The robot's forearm is a fork. One cheek sits on the elbow drive's output; the other needs a pivot on the drive's back, in line with it. That pivot is this piece.

Measure from the drive's back face along its axis. The drive is 48 across. A lid 37 across stands 6 high on it, and a plug 12 wide and 5.7 high reaches 24.5 out to one side. Four M2.5 holes at 45° to the plug, on a 42.5 circle, lead to threads in the drive; their screws must also clamp its end shield, 3.5 thick there. The cheek's inner face is at 9.5. It holds a ball bearing, 10 × 15 × 4, flush with that face.

A 0.5 kg load held out sideways puts about 20 N on the bearing; falls put more. The shells round it leave a radius of 27.5. 2,000 a year.

The pivot has to stand square to the rim that lies on the drive, so it is turned from 6061-T6 bar. Steel isn't needed for 20 N.

It is a shallow cup, 53 across and 9 high above the drive, turned over the lid. The recess is 38.2 across and 6.5 deep, which leaves an end wall of 2.5. A milled slot 14 wide lets the plug out, with 1 to spare on each side.

In the middle of the end a journal of 10.01 takes the bearing as a light press fit. A step 12 across, 0.5 high, touches only the inner ring and keeps the cheek 0.5 off the cup.

Four countersunk M2.5 × 20 screws go through the rim. After 9 of cup and 3.5 of shield they have 7.5 of thread. They hold idler and end shield together, so the drive needs no screws of its own there.

A lip below the rim centres the cup on the drive; nothing else would. The recess has 0.6 of play all round the lid and the holes 0.2 round the screws, and countersunk heads alone can leave the journal a tenth or two off the drive's axis. The cheek turns about that axis, so each bend of the elbow would then strain the fork and load the bearing. The lip reaches 6 down over the drive's edge: past the 3.5 of end shield, which is a loose piece until the screws are tight, and 2.5 onto the drive's body. It is bored 48 and the edge is turned to 47.96, so it slides on with 0.04 of play. Lip and journal are turned from opposite ends, the second in soft jaws bored in place, and the journal may run out by 0.04 against the lip. That leaves it at most 0.02 + 0.02 = 0.04 off the axis. At 53 across, the cup leaves the lip a wall of 2.5. The slot runs on down through the lip: the plug stands 0.5 out past the drive's edge, with its lead beyond, and a closed lip wouldn't pass over them.

The part in CadQuery (millimetres):

```python
"""Elbow idler."""

import cadquery as cq

CLEAR = {2: 2.4, 2.5: 2.9, 3: 3.4, 4: 4.5, 5: 5.5}
SUNK_HEAD = 2.24  # ISO 10642 head, in diameters
LEAD = 0.4
GAP = 0.5  # between links that turn on each other

# the small module
OD = 48
WIDTH = 5
THICK = 5
STACK = 10
GEAR = 11
TIE_PCD = 42.5
TIE_M = 2.5

STATOR_Z = 3
SHIELD = 5
LID_D = 37
LID_H = 6
SOCKET_W = 12
ELBOW_Y, ELBOW_R = 26, 26.5
ELBOW_BACK = ELBOW_Y - THICK - GAP - WIDTH - GEAR - STACK - 2 * STATOR_Z - SHIELD
IDLER = 10
IDLER_WIDTH = 4
IDLER_LIP = 6  # reaches past the end shield onto the module's housing, and centres the idler there


def idler_profile():
    """z = 0 lies on the elbow module's back."""
    r, edge = IDLER / 2 + 0.005, OD / 2  # the module's own edge is turned 0.04 smaller
    return [
        (LID_D / 2 + 0.6, 0),
        (edge, 0),
        (edge, LEAD - IDLER_LIP),
        (edge + LEAD, -IDLER_LIP),
        (ELBOW_R, -IDLER_LIP),
        (ELBOW_R, back - LEAD),
        (ELBOW_R - LEAD, back),
        (r + 1, back),
        (r + 1, back + GAP),
        (r, back + GAP),
        (r, back + GAP + IDLER_WIDTH - LEAD),
        (r - LEAD, back + GAP + IDLER_WIDTH),
        (0, back + GAP + IDLER_WIDTH),
        (0, LID_H + 0.5),
        (LID_D / 2 + 0.6, LID_H + 0.5),
    ]


back = ELBOW_Y + ELBOW_BACK - GAP

# for the plug, which the lip must pass
socket = (
    cq.Workplane("XY", origin=(0, 0, -IDLER_LIP))
    .box(SOCKET_W + 2, ELBOW_R + 1, IDLER_LIP + LID_H + 0.5, centered=(True, False, False))
)

idler = (
    cq.Workplane("XZ")
    .polyline(idler_profile())
    .close()
    .revolve(360, (0, 0, 0), (0, 1, 0))
    .copyWorkplane(cq.Workplane("XY", origin=(0, 0, back)))
    .polarArray(TIE_PCD / 2, 45, 360, 4)
    .cskHole(CLEAR[TIE_M], SUNK_HEAD * TIE_M, 90)
    .cut(socket)
)

result = idler
```
